We need the piece that holds a bought drive axle under the deck of a 400 kg battery cart. There is one on each side, so 300 a year.

Take the deck's flat steel underside as datum. The axle's centre lies 92 mm below it. At each hanger the axle has a square pad, 56 by 56 mm and 44 mm long, with its faces level and upright. A flat clamp bar comes up from below and draws the pad home with two M10 screws, 42 mm ahead of and behind the axle's centre. It must pull on the pad and not bottom on your piece.

Loads on each side: up to 2 kN upward from the wheel, and 56 Nm about the axle when the brake closes. The motor's brake housing begins 70 mm ahead of the axle's centre. The axle must come out downward for service. Expect wet dirt from the tyres.

The pad has to go in from below and must not turn, so the hanger is a plate with a square slot, open downward. The slot is 56.4 mm wide for the 56 mm pad, and its mouth is chamfered by 3 mm to lead the pad in. The roof of the slot takes the wheel's 2 kN, and its sides take the brake's torque: 56 Nm over their 49 mm of flat height is a couple of about 1.1 kN.

The legs end 4 mm above the pad's lower face, so the clamp bar closes on the pad first.

The clamp's screws go up into the legs' edges, and this settles the thickness. In 19 mm plate an M10 thread keeps 4.5 mm of steel on either side. The threads are 24 mm deep. At 110 mm wide the plate leaves 8 mm or more beside each thread, except at the slot's chamfers, and stays 15 mm clear of the brake housing.

S235 is laser-cut, tapped, welded to the deck along its top edge and powder coated with it.

The part in CadQuery (millimetres):

```python
"""Axle hanger.

Drawn flat, with y upward: x = 0 is the axle's centre, y = 0 the legs' lower ends, and the deck's underside lies at y = 116.
The constants in _Z are heights above the floor.
"""

import math
import cadquery as cq

T19 = 19.05
PITCH = {3: 0.5, 4: 0.7, 5: 0.8, 6: 1, 8: 1.25, 10: 1.5, 12: 1.75, 20: 2.5}  # ISO 261, coarse
DECK_Z = 212
WHEEL_D = 240
AXLE_Z = WHEEL_D / 2
AXLE_PAD = 56
HANGER_HALF = 55
SADDLE_BOLT = 42
HANGER_Z = AXLE_Z - AXLE_PAD / 2 + 4


def tan(degrees):
    return math.tan(math.radians(degrees))


def blind_thread(d, depth):
    """A tapped hole running up +y from the origin, drilled three pitches deeper."""
    core, floor = (d - PITCH[d]) / 2, depth + 3 * PITCH[d]
    return (
        cq.Workplane("XY")
        .polyline([(0, 0), (d / 2, 0), (d / 2, depth), (core, depth), (core, floor), (0, floor + core * tan(31))])
        .close()
        .revolve(360, (0, 0, 0), (0, 1, 0))
    )


SIDES = (-1, 1)
LEAD_IN = 3

seat, top = AXLE_PAD / 2 + 0.2, AXLE_Z + AXLE_PAD / 2 - HANGER_Z
result = (
    cq.Workplane("XY")
    .polyline([
        (-HANGER_HALF, 0),
        (-seat - LEAD_IN, 0),
        (-seat, LEAD_IN),
        (-seat, top),
        (seat, top),
        (seat, LEAD_IN),
        (seat + LEAD_IN, 0),
        (HANGER_HALF, 0),
        (HANGER_HALF, DECK_Z - HANGER_Z),
        (-HANGER_HALF, DECK_Z - HANGER_Z),
    ])
    .close()
    .extrude(T19)
)
for side in SIDES:
    result = result.cut(blind_thread(10, 24).translate((side * SADDLE_BOLT, 0, T19 / 2)))
```
